Trainees reach past this robot arm all day, and behind its far side lie a cable coil and the harness. We need a removable cover over them, 150 a year, with no money for a mould.

It stands on a flat plate. Datum: elbow axis on that plate's outer face, z up the arm. The plate's edge is a 54 mm radius round the axis. It runs down, slightly hollow in front, to z −193, with bottom corner radii of 30 at x −16 and 42 at x 11. M3 threads, 8 deep, are at (0, 46), (−40.5, −70), (46, −70) and (4, −185.5).

Underneath, a 38 mm drum turns on the axis and stands 25 mm high. The tray round it has a radius of 41.6 and is 21.5 high; round the thread at (0, 46) it is cut away to a radius of 5.3. Its bay, 25 high, runs down to z −106 between x −29 and 31.

Dry classroom, painted white.

Without a mould, a dish 245 mm long suits powder-printed PA12. It needs no draft, and the show face is printed downward and then painted.

The drum sets the height. With 29 mm outside and a 2.5 mm wall, 26.5 mm is left inside, so the turning drum has 1.5 mm above it. The outline stays 1 mm inside the plate's edge, so a small misfit doesn't leave an overhanging lip.

The rim leans in by 6°, then a 12 mm bevel at 45° leads to the flat face. Both edges of the bevel are rounded to 3 mm, because people brush against it.

Each screw sits in a notch that is open to the front and the side, so a driver goes straight in. There is 4 mm of plastic under the head, and an M3 x 10 screw still has 6 mm in the plate. The notches' walls are 1.6 mm.

The part in build123d (millimetres):

```python
"""Arm cover far. The plate's outer face is z = 0, and the cover stands out from it toward -z. x is the brief's x; y is the brief's z plus 270, as the origin lies on the shoulder axis."""

import math
from build123d import *

UPPER_ARM = 270
CLEARANCE = {2.5: 2.7, 3: 3.4, 4: 4.5, 5: 5.5, 6: 6.6, 10: 11}  # ISO 273
COVER_WALL = 2.5
COVER_SLOPE = 6
COVER_BLEND = 3  # at both edges of a cover's bevel
COVER_FOOT = 4  # plastic under a cover screw's head
COVER_NOTCH = 6.6


def polar(radius, angle, centre=(0, 0)):
    return centre[0] + radius * math.cos(math.radians(angle)), centre[1] + radius * math.sin(math.radians(angle))


CHEEK_Y = 64
COVER_Y = 93
COVER_BEVEL = 12
J3_R = 54
ARM_FRONT = -46
ARM_REAR = 53
ARM_CHEEK_Z = 77
ARM_CORNER = 30
ARM_HEEL = 42


def bends(corners, grow=0):
    """An outline that runs anticlockwise round circles (x, y, radius), like a belt; a negative radius is a hollow. Gives (centre, radius, start, end) of each arc."""
    circles = [((x, y), r + grow) for x, y, r in corners]
    normals = [math.degrees(math.atan2(b[1] - a[1], b[0] - a[0]) - math.acos((ra - rb) / math.dist(a, b))) for (a, ra), (b, rb) in zip(circles, circles[1:] + circles[:1])]
    return [(c, r, normals[k - 1], normals[k - 1] + ((normals[k] - normals[k - 1]) % 360 if r > 0 else -((normals[k - 1] - normals[k]) % 360))) for k, (c, r) in enumerate(circles)]


def outline(corners, grow=0):
    """The face inside such an outline."""
    arcs, edges = bends(corners, grow), []
    for (c, r, a, b), (c2, r2, a2, _) in zip(arcs, arcs[1:] + arcs[:1]):
        edges += [Edge.make_three_point_arc(polar(r, a, c), polar(r, (a + b) / 2, c), polar(r, b, c)), Edge.make_line(polar(r, b, c), polar(r2, a2, c2))]
    return Face(Wire(edges))


def bevelled(corners, height, bevel, wall=0):
    """A cover's body, or the room inside it: a leaning rim, a 45 degree bevel and a flat face."""
    side, shoulder = math.copysign(1, height), abs(height) - bevel
    lean, mitre = shoulder * math.tan(math.radians(COVER_SLOPE)), wall * math.tan(math.radians(22.5))
    levels = ((0, wall), (shoulder - mitre, lean + wall), (abs(height) - wall, lean + bevel + mitre))
    solid = Solid.make_loft([Plane.XY.offset(side * z) * outline(corners, -inset).outer_wire() for z, inset in levels], ruled=True)
    return solid if wall else solid.fillet(COVER_BLEND, [edge for edge in solid.edges() if min(abs(v.Z) for v in edge.vertices()) > shoulder / 2])


ARM_CHEEK = ((0, UPPER_ARM, J3_R), (ARM_FRONT - 700, 140, -700), (ARM_FRONT + ARM_CORNER, ARM_CHEEK_Z + ARM_CORNER, ARM_CORNER), (ARM_REAR - ARM_HEEL, ARM_CHEEK_Z + ARM_HEEL, ARM_HEEL))
ARM_COVER_SCREWS = ((0, UPPER_ARM + 46, 90), (-40.5, 200, 180), (46, 200, 0), (4, ARM_CHEEK_Z + 7.5, -90))
corners = [(x, z, r - 1) for x, z, r in ARM_CHEEK]
height = COVER_Y - CHEEK_Y
bevel = COVER_BEVEL
screws = ARM_COVER_SCREWS
side = -1

with BuildPart() as dish:
    skin, room = bevelled(corners, side * height, bevel), bevelled(corners, side * height, bevel, COVER_WALL)
    bosses, notches = [], []
    for x, y, way in screws:
        slot = lambda r: outline(((x, y, r), (*polar(20, way, (x, y)), r)))
        bosses.append(Solid.extrude(slot(COVER_NOTCH / 2 + 1.6), (0, 0, side * height)))
        notches.append(Solid.extrude(Pos(0, 0, side * COVER_FOOT) * slot(COVER_NOTCH / 2), (0, 0, side * height)))
    add(skin)
    add(room.cut(*bosses), mode=Mode.SUBTRACT)
    add(notches, mode=Mode.SUBTRACT)
    with Locations(*[(x, y) for x, y, _ in screws]):
        Cylinder(CLEARANCE[3] / 2, 3 * COVER_FOOT, mode=Mode.SUBTRACT)

result = dish.part
```
